This is the fixed member of a motorized microscope stage: it bolts to the microscope's bracket, and the rest slides on it along y. From the optical axis and the bracket's face, the bracket has M4 threads at x ±56, y −40.5, screwed from above, and an M4 screw from below at y +61; a 95 mm condenser carrier passes through. Rows of 3 mm balls run at x ±88.5, 2.75 mm up, on pairs of 1 mm square wires 140 mm long, between moving rails at x ±89 and under a moving plate 5.9 mm up. A drive link meets the underside at x 80, with M3 screws at y 0 and 8 and 3 mm dowels, 5 mm deep, at y −5 and 13; it pushes 560 N along y on a line 37 mm farther out. We need 300 a year for dry laboratories.

The moving plate and rails leave room for a plate 176 x 150 x 5.5 mm, clear by 0.4 mm above and 1 mm at each side. I mill it from 6061-T6 and anodise it.

Each side edge has a groove 3.5 mm high and 1.25 mm deep, whose corners hold the wires. That leaves 1 mm lips above and below. Reamed holes near the groove ends take pins that close them.

A 122 mm aperture clears the carrier, but the rear screw falls exactly on its edge. A rounded lug carries that thread and still leaves 107 mm free. The front screws sit in counterbores 4 mm deep, so their heads stay below the moving plate.

The link's offset push turns it on its dowels: 560 × 37 / 18 = 1,150 N across each, 1,185 N with the direct share. Over 4.4 mm of hole, clear of countersink and pin chamfer, that is 90 MPa, which 6061-T6 bears.

The part in CadQuery (millimetres):

```python
"""Base plate. The origin lies on the optical axis, 21.4 mm above the bracket's face."""

import math
import cadquery as cq

HALF_DEPTH = 75
BASE_TOP, BASE_THICK = -15.9, 5.5
BASE_BOTTOM = BASE_TOP - BASE_THICK
ACCESS_SPAN = 112
ACCESS_Y = -40.5
BASE_APERTURE, BASE_LUG_RADIUS, BASE_LUG_BLEND = 122, 7.5, 5.5
Y_ROW, Y_ROW_Z = 88.5, BASE_TOP - BASE_THICK / 2
GUIDE_GAP, GROOVE, GROOVE_DEPTH = 1, 3.5, 1.25
Y_RACE = 140
DOWEL = 3
RACE_PIN_LENGTH = 6
PRESS = -0.03
MOUTH = 0.6
DOWEL_PRESS = DOWEL + PRESS
DOWEL_MOUTH = DOWEL + MOUTH
Y_RACE_END = (Y_RACE + DOWEL) / 2
Y_AXIS_X = 117
Y_NUT = 75
BRACKET_LENGTH = 16
ARM_HOLE_SPAN = 8
DRIVE_DOWEL_SPAN = 18
LINK_WIDTH = 24
LINK_HOLE = 37
LINK_SHIFT = (LINK_WIDTH - BRACKET_LENGTH) / 2
LINK_Y = Y_NUT + LINK_SHIFT - HALF_DEPTH
DRILL_POINT = 0.3  # of the diameter, at 118 degrees
CLEAR = {2: 2.4, 2.5: 2.9, 3: 3.4, 4: 4.5}

BASE_HALF = Y_ROW - GUIDE_GAP / 2
RACE_PIN_IN = RACE_PIN_LENGTH - GROOVE_DEPTH


def base_aperture():
    """The round aperture, with a blended lug left around the rear mounting hole."""
    rim = BASE_APERTURE / 2
    to_blend = rim - BASE_LUG_BLEND
    lug_to_blend = BASE_LUG_RADIUS + BASE_LUG_BLEND
    # centre of the right-hand blend
    y = (to_blend**2 + rim**2 - lug_to_blend**2) / (2 * rim)
    x = math.sqrt(to_blend**2 - y**2)
    # where the blend meets the rim and the lug
    rim_x, rim_y = x * rim / to_blend, y * rim / to_blend
    lug_x = x * BASE_LUG_RADIUS / lug_to_blend
    lug_y = rim + (y - rim) * BASE_LUG_RADIUS / lug_to_blend
    return (
        cq.Workplane("XY", origin=(0, 0, BASE_BOTTOM))
        .moveTo(lug_x, lug_y)
        .threePointArc((0, rim - BASE_LUG_RADIUS), (-lug_x, lug_y))
        .tangentArcPoint((-rim_x, rim_y), relative=False)
        .threePointArc((0, -rim), (rim_x, rim_y))
        .tangentArcPoint((lug_x, lug_y), relative=False)
        .close()
        .extrude(BASE_THICK)
    )


def race_pin_hole():
    """A blind reamed hole in the right-hand groove's floor, at y = 0."""
    mouth = BASE_HALF - GROOVE_DEPTH
    core = DOWEL - 0.2  # the drill that goes before the reamer
    reamed = mouth - RACE_PIN_IN
    drilled = reamed - 0.6
    return (
        cq.Workplane("XY", origin=(0, 0, Y_ROW_Z))
        .polyline([
            (mouth, 0),
            (mouth, DOWEL_PRESS / 2),
            (reamed, DOWEL_PRESS / 2),
            (reamed, core / 2),
            (drilled, core / 2),
            (drilled - DRILL_POINT * core, 0),
        ])
        .close()
        .revolve(360, (0, 0), (1, 0))
    )


plate = (
    cq.Workplane("XY", origin=(0, 0, BASE_BOTTOM))
    .rect(2 * BASE_HALF, 2 * HALF_DEPTH)
    .extrude(BASE_THICK)
    .cut(base_aperture())
)

# race grooves
plate = plate.cut(
    cq.Workplane("XY", origin=(0, 0, Y_ROW_Z))
    .rarray(2 * BASE_HALF - GROOVE_DEPTH, 1, 2, 1)
    .box(GROOVE_DEPTH, 2 * HALF_DEPTH, GROOVE)
)

# rear mounting hole: M4 to the microscope's stage bracket
plate = plate.faces("<Z").workplane(origin=(0, BASE_APERTURE / 2, BASE_BOTTOM)).hole(4)

# front mounting holes: sinks the head of an ISO 4762 M4
plate = (
    plate.faces(">Z")
    .workplane(origin=(0, ACCESS_Y, BASE_TOP))
    .rarray(ACCESS_SPAN, 1, 2, 1)
    .cboreHole(CLEAR[4], 8, 4)
)

# link holes and link dowel holes
plate = (
    plate.faces("<Z")
    .workplane(origin=(Y_AXIS_X - LINK_HOLE, LINK_Y, BASE_BOTTOM))
    .rarray(1, ARM_HOLE_SPAN, 1, 2)
    .hole(3)
)
plate = (
    plate.faces("<Z")
    .workplane(origin=(Y_AXIS_X - LINK_HOLE, LINK_Y, BASE_BOTTOM))
    .rarray(1, DRIVE_DOWEL_SPAN, 1, 2)
    .cskHole(DOWEL_PRESS, DOWEL_MOUTH, 90)
)

# race pin holes
for y in (-Y_RACE_END, Y_RACE_END):
    pin_hole = race_pin_hole().translate((0, y, 0))
    plate = plate.cut(pin_hole).cut(pin_hole.mirror("YZ"))

result = plate
```
